This part is the dark face of a companion robot, 2,000 a year: it fills the opening in the head's front and carries what sees and hears. From the head's tilt axis and centre plane, in mm: a flush window, 96 × 70 and 2.3 thick, is centred 37 up; a 97 × 58 display behind it is centred 35 up with its face 55.5 forward; a camera with a 12 mm lens sits 87.5 up, its board 48 forward with screws 10.5 to each side. Two 5 mm lamps lie 10 to each side and 7.5 down, two 8 mm microphone boots 31 to each side and 4.5 down. Screws hold it at 20.5 to each side, 6 down and 50 forward, and sideways on frame bosses 43 out, 75 up and 12 forward. Behind these bosses, from 5.5 forward of the axis to 0.5 behind it, the head's crown also hooks on. A hand may push the face with 50 N.

So many things sit at fixed places behind the face that I make their seats part of it: one black ABS moulding with a wall of about 2.4 mm.

The window lies in a recess on a ledge that overlaps it by 1.6 mm, so a push squeezes the adhesive and can't peel it. Behind it a mask 1.2 mm thick, open 88 × 53.5 mm, stops 0.4 mm short of the display and hides its border.

The camera looks out of a raised pod, 27 mm across, with a flared mouth that keeps the rim out of a wide view. A peak frames it, but its face lies 1.5 mm behind the pod's, so it gives the lens no shade. The microphone holes are 7.5 mm, so the rubber boots hold by their own squeeze.

Two tabs, 3 mm thick and 8 mm high, reach back past the frame's bosses, and the crown's hooks catch under their ends. With the two lower screws they share the 50 N, 12 to 13 N each for a push at the window's middle.

CAD program (build123d, mm):

```python
"""Face bezel. The origin is the floor point under the neck; x points to the robot's left, y to its rear and z up. The head's tilt axis lies at y = -8, z = 235."""

import functools
import math
from bisect import bisect
from itertools import accumulate
from build123d import *

SIDES = (1, -1)
WALL = 2.4  # shells
TIE = 1.6  # bosses and ribs end this far under a shell's face
SEAM = 0.3
DRAFT, WALL_DRAFT, SEAT_DRAFT = 0.6, 1, 3  # degrees: ribs, bosses and bores; walls; the edges of covers and their seats
PILOT_29, PILOT_22 = 2.3, 1.7  # for thread-forming screws
CLEAR_M3 = 3.4
GROOVE = 0.6
HEAD = [(195, 7, -26, -6, -16, 2, 2), (196, 22, -48, 12, -17, 2, 2.1), (209, 44, -72, 39, -18, 2.4, 2.4), (230, 61, -83, 68, -16, 3.2, 3.2),
        (260, 69, -82, 85, -12, 3.5, 4.5), (285, 69, -79, 87, -8, 3.4, 4.6), (308, 64, -76, 80, -4, 2.9, 4.3), (324, 53, -72, 63, -6, 2.5, 3.3),
        (335, 33, -71, 44, -20, 2.6, 2.4), (347, 23, -70, -18, -46, 3.6, 2), (348, 11, -63, -42, -53, 3, 2)]
FACE_SCREWS = [(-20, 310), (-33, 223.5)]
FACE_FRONT = [(0, 345), (18, 344.5), (31, 344.5), (41, 344.5), (51, 340), (60.5, 332.5), (63, 317), (61.5, 298), (61, 280), (60.5, 260), (56, 242.5), (45, 230.5), (30, 224), (0, 220)]
FACE_BACK = [(0, 340.5), (15, 339), (20.5, 334), (27.5, 330), (37.5, 324), (45, 318), (50, 310.5), (52.5, 298), (52.5, 280), (51.5, 260), (48, 246.5), (41, 235.5), (29, 227.5), (0, 223)]
FACE_FRONT_Y = -84
FACE_BACK_Y = -42
WINDOW = (96, 70, 15)
WINDOW_Z = 272
DISPLAY, DISPLAY_Z, DISPLAY_Y, DISPLAY_MASK = (97, 58, 8), 270, -55.5, (88, 53.5, 3)
CAMERA_Z, POD_D, POD_Y, LENS_D = 322.5, 27, -77.5, 12
CAMERA_Y, CAMERA_HOLES = -56, [(10.5, 0), (-10.5, 0)]
BROW_SLOT, BROW_SLOT_Y, BROW_SLOT_Z = (29, 3.4), -71, 338.8
PEAK, PEAK_Y, PEAK_DRAFT = [(17.5, 342.5), (17.5, 325), (8, 315)], -76, 12  # half the face of the peak round the camera's pod
BROW_LINE, BROW_LINE_Z = (114, 57, 16), 282
BEZEL_SCREWS, BEZEL_Y, LUG_T = [(s * 20.5, 229) for s in SIDES], -58, 3
CROWN_HOOK_Y = (-13.5, -7.5)
BROW_TAB_X = 43
BROW_TAB_H = 8
HOLLOW, HOLLOW_AT, HOLLOW_WAY = (20, 12), (32.5, -71.5, 324.5), (24, 7, -11)  # half length and radius, centre and axis of the scoop at each side of the peak
LAMP_AT, LAMP_RECESS, LAMP_Y, MICROPHONE_AT, MICROPHONE_Y = (10, 227.5), (8.5, 10.5, 4), -69, (31, 230.5), -66


def sin(degrees):
    return math.sin(math.radians(degrees))


def cos(degrees):
    return math.cos(math.radians(degrees))


def tan(degrees):
    return math.tan(math.radians(degrees))


AXES = {"X": (Plane.YZ, Vector(1, 0, 0)), "Y": (Plane.XZ, Vector(0, 1, 0)), "Z": (Plane.XY, Vector(0, 0, 1))}


def pad(axis, start, end, outline, mode=Mode.ADD):
    """Extrudes an outline along an axis. Outlines are drawn in (y, z) for X, in (x, z) for Y and in (x, y) for Z."""
    plane, way = AXES[axis]
    extrude([Pos(way * min(start, end)) * (plane * face) for face in outline.faces()], abs(end - start), dir=way, mode=mode)


def drafted(axis, root, tip, outline, at=None, angle=DRAFT):
    """Extrusions that narrow from root to tip. They have the outline's size at the root, or at another level."""
    plane, way = AXES[axis]
    neutral = Plane(way * (root if at is None else at), z_dir=way * (tip - root))
    prisms = [Solid.extrude(Pos(way * root) * (plane * face), way * (tip - root)) for face in outline.faces()]
    return [prism.draft([side for side in prism.faces() if abs(side.normal_at().dot(way)) < 0.5], neutral, angle) for prism in prisms]


def post(*shape, **draft):
    add(drafted(*shape, **draft))


def cored(*shape, **draft):
    add(drafted(*shape, **draft), mode=Mode.SUBTRACT)


def taper_to(*shape, **draft):
    add(drafted(*shape, **draft), mode=Mode.INTERSECT)


def pocket(axis, start, end, outline):
    pad(axis, start, end, outline, Mode.SUBTRACT)


def circles(d, spots=((0, 0),)):
    with BuildSketch() as sketch:
        with Locations(*spots):
            Circle(d / 2)
    return sketch.sketch


def rectangles(width, height, radius=0, spots=((0, 0),)):
    with BuildSketch() as sketch:
        with Locations(*spots):
            RectangleRounded(width, height, radius) if radius else Rectangle(width, height)
    return sketch.sketch


def span(u0, u1, v0, v1, radius=0):
    return rectangles(abs(u1 - u0), abs(v1 - v0), radius, [((u0 + u1) / 2, (v0 + v1) / 2)])


def slots(length, width, spots):
    with BuildSketch() as sketch:
        with Locations(*spots):
            SlotOverall(length, width)
    return sketch.sketch


def polygon(corners, radius=0):
    with BuildSketch() as sketch:
        with BuildLine():
            Polyline(*corners, close=True)
        make_face()
        if radius:
            fillet(sketch.vertices(), radius)
    return sketch.sketch


def shifted(spots, du, dv):
    return [(u + du, v + dv) for u, v in spots]


def mirrored(spots):
    return [(s * u, v) for u, v in spots for s in SIDES]


def symmetric(half, grow=0, paced_as=None):
    """A smooth closed outline through half its points, which start and end on the centre line. Outlines of one loft are paced alike."""
    whole = lambda spots: [Vector(u, v) for u, v in spots + [(-u, v) for u, v in spots[-2::-1]]]
    wide, low, high = max(u for u, _ in half), min(v for _, v in half), max(v for _, v in half)
    points = whole([(u * (1 + grow / wide), v + grow * (2 * v - low - high) / (high - low)) for u, v in half])
    pace = whole(paced_as) if paced_as else points
    return Face(Wire(Edge.make_spline(points[:-1], periodic=True, parameters=[0, *accumulate((b - a).length for a, b in zip(pace, pace[1:]))])))


def evenly(items, count, step, mix):
    run = [0, *accumulate(step(a, b) for a, b in zip(items, items[1:]))]
    spots = [(bisect(run, s := run[-1] * k / (count - 1)) - 1, s) for k in range(1, count - 1)]
    return [items[0], *(mix(items[i], items[i + 1], (s - run[i]) / (run[i + 1] - run[i])) for i, s in spots), items[-1]], run[-1]


def section(z, half, front, back, widest, full_front, full_back, lean=0):
    """A level outline. Fullness 2 is an ellipse, 5 nearly square. Its back falls away from the centre plane by lean, the draft of halves that part there."""
    fine = []
    for angle in range(181):
        across, along = abs(sin(angle)), -cos(angle)
        depth, full = (widest - front, full_front) if along < 0 else (back - widest, full_back)
        reach = (across ** full + abs(along) ** full) ** (-1 / full)
        fine.append(Vector(half * reach * across, widest + depth * reach * along - tan(lean) * half * reach * across * max(along, 0) ** 8, z))
    points, run = evenly(fine, 13, lambda a, b: (b - a).length, lambda a, b, t: a + (b - a) * t)
    side = Edge.make_spline(points, [Vector(run / 12, 0, 0), Vector(-1, tan(lean), 0) * (run / 12)], parameters=list(range(13)), scale=False)
    return Wire([side, side.mirror(Plane.YZ)])


def skin(rows, depth, count, open_foot=False, lean=0):
    """The body that the control rows span, or the one that lies depth under its face."""
    mix = lambda a, b, t: tuple(u + (v - u) * t for u, v in zip(a, b))
    for _ in range(4):
        rows = [rows[0], *(mix(a, b, t) for a, b in zip(rows, rows[1:]) for t in (0.25, 0.75)), rows[-1]]
    rows, _ = evenly(rows, count, lambda a, b: math.dist(a[:4], b[:4]), mix)
    wide, front, back, low, high = max(r[1] for r in rows), min(r[2] for r in rows), max(r[3] for r in rows), rows[0][0], rows[-1][0]
    inward = lambda v, a, b, first=depth: v + first - (first + depth) * (v - a) / (b - a)
    return Solid.make_loft([section(inward(r[0], low, high, -depth if open_foot else depth), inward(r[1], -wide, wide), *(inward(y, front, back) for y in r[2:5]), *r[5:], lean) for r in rows])


@functools.cache
def head(depth=0):
    return skin(HEAD, depth, 19, lean=WALL_DRAFT)


def face_opening(grow=0):
    with BuildPart() as opening:
        loft([Plane.XZ.offset(-y) * symmetric(outline, grow, FACE_BACK) for y, outline in ((FACE_FRONT_Y, FACE_FRONT), (FACE_BACK_Y, FACE_BACK))], ruled=True)
    return opening.part


def window_outline(grow=0):
    return rectangles(WINDOW[0] + 2 * grow, WINDOW[1] + 2 * grow, WINDOW[2] + grow, [(0, WINDOW_Z)])


def window_funnel(grow=0, floor=FACE_BACK_Y):
    return drafted("Y", -90, floor, window_outline(grow), at=-75, angle=SEAT_DRAFT)


def peak(depth=0):
    """The block over the camera, or what lies depth under its flanks."""
    outline = polygon([*PEAK, *((-x, z) for x, z in PEAK[::-1])], 4).face()
    return drafted("Y", -58, PEAK_Y + depth, Face(outline.outer_wire().offset_2d(-depth)) if depth else outline, at=PEAK_Y, angle=PEAK_DRAFT)


def brow_hollows(grow=0):
    with BuildPart() as scoop:
        with BuildSketch(Plane.XZ):
            Ellipse(HOLLOW[1] + grow, HOLLOW[0] + grow)
            split(bisect_by=Plane.YZ)
        revolve(axis=Axis.Z)
    way = Vector(HOLLOW_WAY)
    left = Plane(HOLLOW_AT, x_dir=way.cross(Vector(0, 0, 1)), z_dir=way).location * scoop.part
    return [left, left.mirror(Plane.YZ)]


def brow_tab_hole(s):
    return drafted("X", s * 80, s * (BROW_TAB_X - 2), circles(CLEAR_M3, FACE_SCREWS[:1]), at=s * BROW_TAB_X)


camera, lamps, microphones = [(0, CAMERA_Z)], mirrored([LAMP_AT]), mirrored([MICROPHONE_AT])
camera_screws, (tab_y, tab_z), mask_y, pod_floor = shifted(CAMERA_HOLES, 0, CAMERA_Z), FACE_SCREWS[0], DISPLAY_Y - DISPLAY[2] - 0.4, PEAK_Y + WALL
brow_line = lambda grow: rectangles(BROW_LINE[0] + 2 * grow, BROW_LINE[1] + 2 * grow, BROW_LINE[2] + grow, [(0, BROW_LINE_Z)])
with BuildPart() as bezel:
    add(head())
    with BuildPart(mode=Mode.SUBTRACT):  # seam under the brow, and recesses round the lamps
        pad("Y", -100, FACE_BACK_Y, (brow_line(GROOVE) - brow_line(0)) & span(-70, 70, BROW_LINE_Z + 12, 350))
        pad("Y", -100, FACE_BACK_Y, rectangles(*LAMP_RECESS, lamps))
        add(head(GROOVE), mode=Mode.SUBTRACT)
    # The peak, the camera's pod, and a hollow at each side of them
    with BuildPart() as hood:
        add(peak())
        fillet(hood.edges().group_by(Axis.Y)[0], 1.2)
    with BuildPart() as pod:
        post("Y", POD_Y + 10, POD_Y, circles(POD_D, camera), at=POD_Y, angle=SEAT_DRAFT)
        fillet(pod.edges().group_by(Axis.Y)[0], 1.2)
    add(face_opening(), mode=Mode.INTERSECT)
    with BuildPart(mode=Mode.SUBTRACT):
        add(peak(WALL))
        taper_to("Y", 0, -100, span(-40, 40, 300, BROW_SLOT_Z - BROW_SLOT[1] / 2 - 1.5), at=BROW_SLOT_Y, angle=WALL_DRAFT)
        post("Y", -60, pod_floor, circles(POD_D - 2 * WALL, camera), at=pod_floor, angle=SEAT_DRAFT)
        add(head(WALL))
        add(brow_hollows(WALL - SEAM), mode=Mode.SUBTRACT)
    # bosses for screws, lamps and microphones, and tabs for the head frame
    with BuildPart():
        post("Y", -90, mask_y, window_outline(1.2), at=mask_y)
        post("Y", -90, LAMP_Y, circles(8, lamps), at=LAMP_Y)
        post("Y", -90, MICROPHONE_Y, circles(9.6, microphones), at=MICROPHONE_Y, angle=WALL_DRAFT)
        post("Y", -90, MICROPHONE_Y - 0.5, rectangles(5.4, 2.6, 0, shifted(microphones, 0, 4.8)), at=MICROPHONE_Y)
        post("Y", -90, BEZEL_Y, circles(5.8, BEZEL_SCREWS), at=BEZEL_Y)
        for s in SIDES:
            post("Y", -80, CROWN_HOOK_Y[1] + 1, rectangles(LUG_T, BROW_TAB_H, 0, [(s * (BROW_TAB_X + LUG_T / 2), tab_z)]), at=tab_y)
        add(head(TIE), mode=Mode.INTERSECT)
    post("Y", pod_floor - 0.5, CAMERA_Y, circles(4.4, camera_screws), at=CAMERA_Y)
    add(brow_hollows(), mode=Mode.SUBTRACT)
    add(window_funnel(-1.6, mask_y - 1.2), mode=Mode.SUBTRACT)
    pocket("Y", mask_y - 2, mask_y, rectangles(*DISPLAY_MASK, [(0, DISPLAY_Z)]))
    with BuildPart(mode=Mode.SUBTRACT):
        add(window_funnel(SEAM))
        add(head(WALL), mode=Mode.SUBTRACT)
    cored("Y", BEZEL_Y, BEZEL_Y - 18, circles(PILOT_29, BEZEL_SCREWS))
    add(brow_tab_hole(1) + brow_tab_hole(-1), mode=Mode.SUBTRACT)
    with Locations(Plane((0, POD_Y, CAMERA_Z), z_dir=(0, -1, 0))):
        CounterSinkHole(LENS_D / 2 + 0.3, POD_D / 2 - 3.5, 12, counter_sink_angle=110)
    cored("Y", CAMERA_Y, CAMERA_Y - 8, circles(PILOT_22, camera_screws))
    cored("Y", -90, BROW_SLOT_Y, slots(*BROW_SLOT, [(0, BROW_SLOT_Z)]), at=PEAK_Y, angle=WALL_DRAFT)
    cored("Y", LAMP_Y, -90, circles(5 + SEAM, lamps))
    cored("Y", -90, MICROPHONE_Y - 5, slots(7.2, 4.5, microphones), at=MICROPHONE_Y - 5)
    cored("Y", MICROPHONE_Y, MICROPHONE_Y - 5, circles(7.5, microphones), angle=WALL_DRAFT)

result = bezel.part
```
